This is the docking head and needle chamber of a drug injector. Heights are from its rear end.

- Port: takes a 9 mm head with two opposed 2 x 2 mm lugs on X, 12.6 mm across, undersides at 37 mm.
- Membrane, to be clamped in the front and squeezed 0.3 mm from above and from below. Free sizes: 6.7 mm foot from 37 mm, 7.8 mm flange from 39 to 40.25 mm, 5.9 mm neck.
- Silicone seal, pressed in from the front: 5.6 mm free, standing at 27.5 mm, 9.8 mm long.
- Sleeve round it: 9.6 mm bore, a flange at 30 mm with an 8.6 mm hole, windows from 3 to 5.75 mm. Two channels on Y, 2.3 mm wide and 11 mm across, let hooks pass from the front, through the flange, to the windows. Two 2 mm teeth on X reach 0.6 mm into the head, up to 36.6 mm, and tilt about 8 degrees under 0.12 N m.
- Grip, outside the sleeve: 12 mm bore. Two grooves on Y, 2.3 mm wide and 13.8 mm across, end at 5.6 mm. This part hooks there against 35 N, entering from the front.
- Hub post, with a 1.3 mm needle on the axis: enters 24.2 mm from behind, up to 5.6 mm across and 6 mm at its very foot, after assembly.

Ethanol, 3 bar, 10 million a year.

The hooks must pass the sleeve's channels, 11 mm across, and the grip's 12 mm bore, and then hold in grooves 13.8 mm across, so the rear is slit into two legs that spring in, by 1.3 mm each, only at assembly. Each carries a key 2.1 mm wide. The keys span 13.6 mm and catch 0.8 mm, so 35 N gives 35 / (2 x 2.1 x 0.8) = 10 MPa. The hub's post then fills the space behind the legs.

Medical PP stands ethanol and this brief, sharp bending. It also lets a 0.5 mm collar be rolled hot over the membrane's flange, which saves a retaining ring.

The seal sits in a 5.2 mm bore on a floor with a 2.2 mm hole, so pressure pushes it against solid plastic. Behind the floor the bore widens to the rear, for the long core of the injection mould.

The tooth pockets are 3.9 mm wide at the foot and 2.7 mm at the top. Their walls lean 8 degrees, as the teeth do, and so don't cam them out.

The part in CadQuery (millimetres):

```python
"""Piston."""

from math import radians, sqrt, tan
import cadquery as cq

STROKE = 21
PLAY, END_PLAY = 0.15, 0.15  # between mouldings: a side, and along the axis
CLOSE_PLAY = 0.1
DRAFT = 0.5
HUB_FLOOR = 7.8
POST_FOOT_R = 2.8
TRENCH = 0.65
SLEEVE_BORE_R = 4.8
TAIL_RING_H = 3.5
FLANGE_TOP = 30.5
CHANNEL_R = 5.5
HEAD_R, HEAD_TOP, BARREL_TOP = 4.5, 39, 33.2
BAYONET_SPAN, BAYONET_W, BAYONET_H = 12.6, 2, 2
COLLAR_R, LIP_T, LIP_R = 4.4, 0.5, 2.95
SHANK_R, SHANK_BORE_R, CHAMBER_R, NEEDLE_HOLE_R, SEAT_R, SEAT = 4.2, 2.7, 2.7, 1.1, 3.2, 37.3
LEG_GAP = 4.4
LEG_ROOT_GAP = 2.8
LEG_H = 17
KEY_W, KEY_H, KEY_R, KEY_LAND = 2.1, 5.6, 6.8, 0.6
LATCH_X, LATCH_FOOT_W, LATCH_Z, LATCH_H, LATCH_LEAN = 3.55, 3.9, 32.6, 4.25, 8
SEAL_SEAT_R = 2.6
SEAL_FLOOR = 27.5
SLOPE = tan(radians(DRAFT))
PISTON_Z = HUB_FLOOR + STROKE
SLEEVE_Z = PISTON_Z - TRENCH + END_PLAY
BARREL_R = SLEEVE_BORE_R - CLOSE_PLAY
TAIL_BORE_R = SLEEVE_BORE_R + SLOPE * FLANGE_TOP
POCKET_R = COLLAR_R - LIP_T


def shank_bore():
    """(radius, z) of the room for the hub's post, from the seal's floor down to the legs' flared ends"""
    return [(NEEDLE_HOLE_R, SEAL_FLOOR), (NEEDLE_HOLE_R + 0.05, SEAL_FLOOR - 0.6), (SHANK_BORE_R, SEAL_FLOOR - 1.2),
            (SHANK_BORE_R + SLOPE * SEAL_FLOOR, 1), (POST_FOOT_R + 0.5, 0)]


barrel_z, heel_r = SLEEVE_Z + FLANGE_TOP + END_PLAY - PISTON_Z, TAIL_BORE_R - PLAY
key_z = SLEEVE_Z + TAIL_RING_H + 3 * END_PLAY - PISTON_Z
# their heels run in the sleeve's tail ring, and a rib ties each to its leg
keys = (
    cq.Workplane("XZ")
    .polyline([(SHANK_R - 0.4, 0), (heel_r - 0.2, 0), (heel_r, 0.3), (heel_r, key_z), (CHANNEL_R, key_z),
               (KEY_R, KEY_H - KEY_LAND), (KEY_R, KEY_H), (BARREL_R, KEY_H), (BARREL_R, KEY_H + 2),
               (SHANK_R - 0.4, LEG_H)])
    .close()
    .revolve(360, (0, 0, 0), (0, 1, 0))
    .intersect(cq.Workplane("XY").box(KEY_W, 3 * KEY_R, LEG_H, centered=(True, True, False)))
)
lugs = (
    cq.Workplane("XY", origin=(POCKET_R + 0.2, 0, HEAD_TOP - BAYONET_H))
    .box(BAYONET_SPAN / 2 - POCKET_R - 0.2, BAYONET_W, BAYONET_H, centered=(False, True, False))
    .edges("|X")
    .fillet(0.25)
    .mirror("YZ", (0, 0, 0), union=True)
)
# a tooth of the sleeve latches here; the walls lean as the tooth does under torque, and so don't cam it out
latch_top_w = LATCH_FOOT_W - 2 * LATCH_H * tan(radians(LATCH_LEAN))
latch_pockets = (
    cq.Workplane("YZ", origin=(LATCH_X, 0, 0))
    .polyline([(-LATCH_FOOT_W / 2, LATCH_Z), (LATCH_FOOT_W / 2, LATCH_Z),
               (latch_top_w / 2, LATCH_Z + LATCH_H), (-latch_top_w / 2, LATCH_Z + LATCH_H)])
    .close()
    .extrude(1.5)
    .mirror("YZ", (0, 0, 0), union=True)
)
# a tapered slot parts the rear into two legs, no longer than the keys need to spring in
slot = (
    cq.Workplane("YZ")
    .polyline([(-LEG_GAP / 2, 0), (LEG_GAP / 2, 0), (LEG_ROOT_GAP / 2, LEG_H), (-LEG_ROOT_GAP / 2, LEG_H)])
    .close()
    .extrude(HEAD_R, both=True)
    .edges("|X and >Z")
    .fillet(LEG_ROOT_GAP / 2)
)

# the lip, rolled over the membrane
outer, inner = COLLAR_R - LIP_R, POCKET_R - LIP_R
outer_mid = (LIP_R + outer * sqrt(0.5), HEAD_TOP + outer * sqrt(0.5))
inner_mid = (LIP_R + inner * sqrt(0.5), HEAD_TOP + inner * sqrt(0.5))
piston = (
    cq.Workplane("XZ")
    .moveTo(LIP_R, HEAD_TOP + inner)
    .threePointArc(inner_mid, (POCKET_R, HEAD_TOP))
    .polyline([(SEAT_R + 0.05, HEAD_TOP), (SEAT_R, SEAT), (CHAMBER_R, SEAT),
               (SEAL_SEAT_R, SEAL_FLOOR), *shank_bore(), (SHANK_R, 0), (SHANK_R, barrel_z),
               (BARREL_R, barrel_z), (BARREL_R, BARREL_TOP), (HEAD_R, BARREL_TOP + 0.6), (HEAD_R, HEAD_TOP),
               (COLLAR_R, HEAD_TOP)], includeCurrent=True)
    .threePointArc(outer_mid, (LIP_R, HEAD_TOP + outer))
    .close()
    .revolve(360, (0, 0, 0), (0, 1, 0))
    .cut(slot)
    .union(keys)
    .cut(latch_pockets)
    .union(lugs)
)

result = piston
```
